Design the winding for one tooth of a three-phase servo motor: 24 turns, as the motor's voltage demands, with four such coils in series to a phase and 72,000 coils a year. The insulated tooth is 12.5 mm wide with half-round ends on a core 65.1 mm long, and its cheeks leave the wire 13.8 mm, between radii of 36.45 and 50.25 mm. Neighbouring teeth stand 30 degrees away, and the winding needle must keep a 2.4 mm lane between finished coils. Both wire ends are soldered at the rear into 1.5 mm holes of a 2 mm board that lies 12.6 mm above the core; the current is 11.2 A continuous and 32 A for a second.

Heat sets the wire: as much copper as the lane allows. I take 1.2 mm enamelled copper, 1.3 mm over its enamel, which the needle bends round the tooth in place.

Ten turns at a pitch of 1.35 mm fill 13.45 of the 13.8 mm. The second layer has nine turns and the third only five, all near the yoke, where the slot is widest. That leaves 2.7 mm between neighbouring coils.

A turn averages about 180 mm, so a phase of 96 turns has 0.35 ohm when hot, and the whole winding loses about 130 W at 11.2 A, or 11 W a coil. Where one layer climbs onto the next, the rear bends stand 0.8 and then 1.6 mm further out, to clear the turns beneath. With three layers the wire starts near the bore and finishes at the yoke, and both ends rise straight through the board and 1.2 mm beyond it for soldering.

The part in FreeCAD (millimetres):

```python
"""Coil. Enamelled wire round one tooth; both ends stand out at the rear, through the wiring ring."""

import math
import FreeCAD as App
import Part
from FreeCAD import Vector

SHEET, SHEETS = 0.35, 186
STACK = SHEET * SHEETS
TOOTH_W = 9.4
YOKE_R = 51.8
INSULATOR_WALL = 1.35
INSULATOR_PLAY = 0.2
INSULATOR_H = 12.6
WIRE_D = 1.3
ROW_PITCH = 1.35
LAYER_PITCH = 1.4
CROSSOVER = 0.8
LAYERS = [range(9, -1, -1), range(0, 9), range(4, -1, -1)]  # the rows of each layer, counted from the yoke: 24 turns, which leave 2.7 between two coils for the winder's needle
FIRST_LAYER = TOOTH_W / 2 + INSULATOR_PLAY + INSULATOR_WALL + WIRE_D / 2
FIRST_ROW = YOKE_R - INSULATOR_PLAY - INSULATOR_WALL - WIRE_D / 2 - 0.05
COIL_START = (FIRST_LAYER, FIRST_ROW - LAYERS[0][0] * ROW_PITCH)
COIL_FINISH = (-FIRST_LAYER - (len(LAYERS) - 1) * LAYER_PITCH, FIRST_ROW - LAYERS[-1][-1] * ROW_PITCH)
RING_T = 2
COIL_TAIL = INSULATOR_H + RING_T + 1.2


def coil_bends():
    """Each half turn over an end of the tooth, in the order of winding: the strand that it leaves, the strand that it reaches, its z and its way.
    Where one layer climbs onto the next, the bends at the rear stand further out, to clear those beneath."""
    strands = [(side * (FIRST_LAYER + layer * LAYER_PITCH), FIRST_ROW - row * ROW_PITCH) for layer, rows in enumerate(LAYERS) for row in rows for side in (1, -1)]
    second, third = (k for k in range(len(strands) - 1) if strands[k][0] != -strands[k + 1][0])
    lift = lambda k: CROSSOVER * ((k == second) + 2 * (k == second + 2 or k >= third))
    return [(a, b, STACK + lift(k), 1) if k % 2 else (a, b, 0, -1) for k, (a, b) in enumerate(zip(strands, strands[1:]))]


start = last = Vector(*COIL_START, STACK + COIL_TAIL)
edges = []
for a, b, z, way in coil_bends():
    bend_start = Vector(*a, z)
    edges.append(Part.makeLine(last, bend_start))
    last = Vector(*b, z)
    top = Vector((a[0] + b[0]) / 2, (a[1] + b[1]) / 2, z + way * math.dist(a, b) / 2)
    edges.append(Part.Arc(bend_start, top, last).toShape())
edges.append(Part.makeLine(last, Vector(*COIL_FINISH, STACK + COIL_TAIL)))
wire = Part.Wire(edges)

profile = Part.Wire([Part.makeCircle(WIRE_D / 2, start)])
coil = wire.makePipeShell([profile], True, False)

result = coil
Part.show(result)
```
